A hard plastic claw grips the edge of a phone, and this part is the soft lining between them. Datum: the claw's axis, which runs along the phone's edge.

- Claw: PC-ABS, half-round inside, radius about 9.8 mm, 20 mm wide, open toward the phone.
- Phones: 7 to 11 mm thick, with flat or rounded edges, centred on the axis.
- Grip force: 5.5 to 9.7 N from each of two opposite claws. The phone weighs up to 250 g and must not slip along the claws, even if the claws stand upright and nothing else supports it.
- The lining must not scratch glass or come off when phones are slid in lengthwise, thousands of times.
- Skin contact, indoor use.
- 120,000 a year, two for each clamp.

Phones of different thickness should all end up in the middle, so the lining has a round hollow of 6.9 mm radius about the claw's axis. Both edges of the phone touch its flanks, and a thinner phone simply goes in deeper. The mouth is more than 13.8 mm wide, enough for 11 mm.

TPE gives grip without scratching. With friction of about 0.5, two claws at 5.5 N hold 2 x 5.5 x 0.5 = 5.5 N, against the phone's 2.45 N.

Sliding phones would peel a glued strip, so the pad is shot directly onto the claw in a second mould and bonds over nearly its whole inner face. This takes a grade of TPE made to bond to PC-ABS. It is nearly 3 mm thick at the bottom of the hollow, which lets it adapt to rounded edges. Toward the claw's tip the hollow runs out in a straight slope. The sides are drafted and lie slightly inside the claw's own, so the hard edge protects the soft one.

The part in FreeCAD (millimetres):

```python
"""Jaw pad. The claw's axis runs along X, 12.6 mm above the origin (at Z = HOOK_CENTRE)."""

import math
import FreeCAD as App
import Part
from FreeCAD import Vector

DRAFT = 1.0
RIB_DRAFT = 0.6
SLIDE_PLAY = 0.2
JAW_W = 20
HOOK_R = 12.4
HOOK_T = 2.5
HOOK_CENTRE = SLIDE_PLAY + HOOK_R
GRIP_R = 6.9
HOOK_ROOT = 2.9  # a claw thickens toward its arm


def tan(degrees):
    return math.tan(math.radians(degrees))


def grip_profile(x):
    """The hollow of a jaw's pad, seen from the side: round, and running out toward the tip."""
    def point(y, z):
        return Vector(x, y, HOOK_CENTRE + z)

    angle = math.radians(40)
    front = point(GRIP_R * math.cos(angle), GRIP_R * math.sin(angle))
    arc = Part.Arc(point(0, -GRIP_R), point(GRIP_R, 0), front).toShape()
    lines = Part.makePolygon([front, point(1.6, 9), point(1.6, 11), point(-2, 11), point(-2, -GRIP_R), point(0, -GRIP_R)])
    return Part.Face(Part.Wire([arc] + lines.Edges))


def lining(width, start):
    """Soft filling of a claw from Y = start on, with drafted sides."""
    inner, tip, shift = HOOK_R - HOOK_T, HOOK_CENTRE + HOOK_R, (HOOK_ROOT - HOOK_T) / 2

    # the claw's hollow, narrowest in the middle
    end, r = width / 2 + 1, inner - shift
    r_end = r + end * tan(RIB_DRAFT)
    section = Part.makePolygon([
        Vector(-end, 0, 0), Vector(-end, -r_end, 0), Vector(0, -r, 0),
        Vector(end, -r_end, 0), Vector(end, 0, 0), Vector(-end, 0, 0),
    ])
    section.translate(Vector(0, 0, HOOK_CENTRE + shift))
    hollow = Part.Face(section).revolve(Vector(0, 0, HOOK_CENTRE + shift), Vector(-1, 0, 0), 360)

    # the drafted sides
    root = width / 2 - 0.1
    top = root - (HOOK_R - start) * tan(DRAFT)
    plan = Part.makePolygon([
        Vector(-root, start, 0), Vector(root, start, 0),
        Vector(top, HOOK_R, 0), Vector(-top, HOOK_R, 0), Vector(-root, start, 0),
    ])
    return hollow.common(Part.Face(plan).extrude(Vector(0, 0, tip)))


pad = lining(JAW_W, 0)
pad = pad.cut(grip_profile(-JAW_W).extrude(Vector(2 * JAW_W, 0, 0)))

result = pad.removeSplitter()
Part.show(result)
```
